At the motor end of a router's long axis, a plate must hold the drive screw's thrust bearings, a pair that measures 28 mm outside and 16 mm long, against 1,400 N either way. From the screw's axis, it bears on the end of a 20 mm thick beam, cut back round the cap, whose middle lies 23 mm inboard, with M6 threads at ±50 mm height and 6 mm dowels at ±36 mm. The bearings go in from the beam side under a 40 mm square cap with M4 screws at ±14 mm both ways; behind them the screw carries a 17 mm spacer, 3 mm long, and a 21 mm locknut that reaches on into the hollow motor mount; a motor mount on the other side has a 32 mm spigot, 3 mm long, and M4 screws at ±24 mm height and ±10 mm across. A rubber stop with an 8 mm long M4 stud faces the beam side, 40 mm below the axis and 27 mm outboard, and one design must serve left and right, 240 a year.

Thrust acts beside the beam, not in line with it, so the joint needs checking first. Pushed outward, the plate pivots on the beam's far edge, 33 mm from the axis. The two M6 screws sit 10 mm from that edge and share 1,400 x 33 / 10 = 4.6 kN, or 2.3 kN each.

The plate is milled from 6061, 120 x 72 mm and 25 mm thick. That thickness holds three steps in line:

- a 28 mm seat, 15.7 mm deep, so that the 16 mm pair stands 0.3 mm proud and the cap clamps it;
- a 3 mm shoulder with a 23 mm bore;
- a 32 mm recess, 6.3 mm deep, for the locknut and the mount's spigot.

Seat and recess share one axis, which lines the motor up with the screw. The M6 heads are sunk, and the dowel holes are a slip fit. With a thread for the stop at both heights, the plate turns round for the other side.

CAD program (OpenSCAD, mm):

```openscad
// Rear plate. The origin is on the screw's axis, in the face toward the beam; x is height, y runs outboard and z toward the motor.

$fn = 96;
eps = 0.01;

PITCH = 0.7;  // M4
CORE = 3.3;  // M4
CLEAR = 6.6;  // M6
COUNTERBORE = 11;  // M6
DRILL_POINT = 140;
LEAD_IN = 0.5;
DOWEL_DEPTH = 9;
DOWEL_SLIP = 6.05;
DOWEL_PILOT = 5.8;
THRUST_D = 28;
BEARING_W = 8;
PROUD = 0.3;  // the pair stands out of its seat, so that the cap clamps the outer rings
THRUST_DEPTH = 2 * BEARING_W - PROUD;
SHOULDER_D = 23;
SHOULDER_T = 3;
CHAMBER_D = 32;
CAP_SCREWS = [for (u = [-14, 14], v = [-14, 14]) [u, v]];
SEAT_T = 25;  // thrust bearings to the foot of the motor mount
MOUNT_SCREWS = [for (u = [-24, 24], v = [-10, 10]) [u, v]];
EDGE_R = 1;  // upright edges of the milled plates
BEAM_T = 20;
BEAM_X = 345;
Y_SCREW_X = 378;
END_PLATE_H = 120;
END_PLATE_V = [BEAM_X - Y_SCREW_X, 39];
BEAM_END_V = BEAM_X + BEAM_T / 2 - Y_SCREW_X;
BEAM_END_SCREWS = [for (s = [-1, 1]) [s * 50, BEAM_END_V]];
BEAM_END_DOWELS = [for (s = [-1, 1]) [s * 36, BEAM_END_V]];
Y_BUFFERS = [for (s = [-1, 1]) [s * 40, 27]];

function span(size) = [-size / 2, size / 2];

function point_depth(d) = d / 2 / tan(DRILL_POINT / 2);

// Holes run along -z from their mouths; those in the underside are turned over.
module in_top(points) {
    for (p = points) translate([p[0], p[1], SEAT_T]) children();
}

module in_underside(points) {
    for (p = points) translate([p[0], p[1], 0]) rotate([180, 0, 0]) children();
}

module plate_outline(x, y, radius = EDGE_R) {
    offset(r = radius) offset(delta = -radius)
        translate([x[0], y[0]]) square([x[1] - x[0], y[1] - y[0]]);
}

// A half section of [radius, z] points, from the mouth's edge down to the axis.
module blind_hole(profile) {
    rotate_extrude()
        polygon(concat([[0, eps], [profile[0][0], eps]], profile));
}

module counterbored_hole(depth) {
    translate([0, 0, -SEAT_T - eps]) cylinder(d = CLEAR, h = SEAT_T + 2 * eps);
    translate([0, 0, -depth]) cylinder(d = COUNTERBORE, h = depth + eps);
}

// Blind M4, with the tap drill three pitches deeper.
module tapped_hole(depth, size = 4) {
    drilled = depth + 3 * PITCH;
    blind_hole([
        [size / 2, 0], [size / 2, -depth],
        [CORE / 2, -depth], [CORE / 2, -drilled],
        [0, -drilled - point_depth(CORE)]
    ]);
}

// Reamed to d, with a lead-in.
module dowel_hole(d) {
    r = d / 2;
    pilot = DOWEL_PILOT / 2;
    drilled = DOWEL_DEPTH + 0.6;
    blind_hole([
        [r + LEAD_IN, 0], [r, -LEAD_IN], [r, -DOWEL_DEPTH],
        [pilot, -DOWEL_DEPTH], [pilot, -drilled],
        [0, -drilled - point_depth(2 * pilot)]
    ]);
}

// A bore H7 with a lead-in.
module seat(d, depth) {
    blind_hole([[d / 2 + LEAD_IN, 0], [d / 2, -LEAD_IN], [d / 2, -depth], [0, -depth]]);
}

// Seat of the bearing pair in the face z = 0, its shoulder, the locknut's chamber and the cap's threads.
module thrust_seat(thickness) {
    translate([0, 0, -eps]) cylinder(d = SHOULDER_D, h = thickness + 2 * eps);
    in_underside([[0, 0]]) seat(THRUST_D, THRUST_DEPTH);
    in_top([[0, 0]]) seat(CHAMBER_D, thickness - THRUST_DEPTH - SHOULDER_T);
    in_underside(CAP_SCREWS) tapped_hole(9);
}

difference() {
    linear_extrude(SEAT_T) plate_outline(span(END_PLATE_H), END_PLATE_V);
    thrust_seat(SEAT_T);
    in_top(BEAM_END_SCREWS) counterbored_hole(7);
    in_underside(BEAM_END_DOWELS) dowel_hole(DOWEL_SLIP);
    in_underside(Y_BUFFERS) tapped_hole(10);
    in_top(MOUNT_SCREWS) tapped_hole(12);
}
```
